Behind a passing carriage, a thin steel strip has to be laid flat again on its magnets. This part presses it down, sliding along it at up to 250 mm/s, and rides in the carriage's moulded cover.

Height 0 is the strip's top; the strip is 48 mm wide. Two walls of the cover, 6.6 mm apart along the travel, guide the part. Two springs, 3.4 mm in diameter, press it at 15 mm to each side of the middle, with about 1.3 N each when 5.85 mm long; their upper seats are at height 7.65. The strip may lift the part by 1 mm.

With the cover off, the part must not fall out. Screw washers in the cover can catch it: their upper faces are at height 3.6, with inner edges 23.6 mm from the middle, and posts begin at 24.9 mm. 3,000 a year.

The strip must not be scratched, so the part is moulded acetal with a round sole of 6 mm radius. It has no edge that could catch, whichever way the carriage runs. The sole is 46 mm long across the strip, nearly its full width, so both edges go down onto the magnets.

At 6.4 mm wide it has 0.1 mm to each guiding wall. The springs stand in round pockets with a floor 1.8 mm above the sole: 7.65 − 1.8 gives their 5.85 mm. The body is 6.3 mm high, which leaves 1.35 mm to the spring seats for the 1 mm lift. Between and beyond the springs it is cored out, so it cools evenly and stays straight.

A lug at each end reaches 24.6 mm from the middle and overlaps the washer by 1 mm. Its underside is at 4.2 mm, so in use it floats 0.6 mm above the washer and the springs' full force goes to the strip.

CAD program (CadQuery, mm):

```python
"""Shoe. Two springs press its round sole on the strip, and two lugs keep it in the cover."""

import math
import cadquery as cq

SIDES = (-1, 1)
SHOE_L = 6.4
SHOE_W = 46
SHOE_H = 6.3
SHOE_R = 6
SHOE_FLOOR = 1.8
SHOE_POCKET, SHOE_CORE_L = 4, 21
LUG_W, LUG_OUT, LUG_Z, LUG_T = 3, 1.6, 4.2, 1.3  # at each end of a shoe, above its sole
SPRING_Y = 15
DRAFT = 1

SHOE_SOLE = SHOE_R - math.sqrt(SHOE_R**2 - (SHOE_L / 2) ** 2)

sole = (
    cq.Workplane("XZ")
    .moveTo(-SHOE_L / 2, SHOE_SOLE)
    .threePointArc((0, 0), (SHOE_L / 2, SHOE_SOLE))
    .close()
    .extrude(SHOE_W / 2, both=True)
)
part = (
    cq.Workplane("XY", origin=(0, 0, SHOE_SOLE))
    .rect(SHOE_L, SHOE_W)
    .extrude(SHOE_H - SHOE_SOLE, taper=DRAFT)
    .union(sole)
    .faces(">Z")
    .edges()
    .chamfer(0.3)
)

pockets = (
    cq.Workplane("XY", origin=(0, 0, SHOE_H))
    .rect(SHOE_POCKET - 0.6, SHOE_CORE_L)
    .extrude(SHOE_FLOOR - SHOE_H, taper=DRAFT)
)
end_pockets = (
    cq.Workplane("XY", origin=(0, 0, SHOE_H))
    .rarray(1, SHOE_W - 5.4, 1, 2)
    .rect(SHOE_POCKET - 0.6, 2.6)
    .extrude(SHOE_FLOOR - SHOE_H, taper=DRAFT)
)
part = part.cut(pockets).cut(end_pockets)
part = part.edges(
    cq.selectors.BoxSelector(
        (-SHOE_POCKET / 2, -SHOE_W / 2 + 1, SHOE_FLOOR - 0.1),
        (SHOE_POCKET / 2, SHOE_W / 2 - 1, SHOE_H - 0.1),
    )
).fillet(0.5)

for s in SIDES:
    spring = cq.Solid.makeCone(
        SHOE_POCKET / 2 - 0.1,
        SHOE_POCKET / 2,
        SHOE_H - SHOE_FLOOR,
        pnt=cq.Vector(0, s * SPRING_Y, SHOE_FLOOR),
    )
    part = part.cut(cq.Workplane(obj=spring))

lug = (
    cq.Workplane("XY", origin=(0, SHOE_W / 2 - 0.4, LUG_Z))
    .box(LUG_W, LUG_OUT + 0.4, LUG_T, centered=(True, False, False))
    .edges(">Y and >Z")
    .fillet(0.5)
)
part = part.union(lug).union(lug.mirror("XZ"))

result = part
```
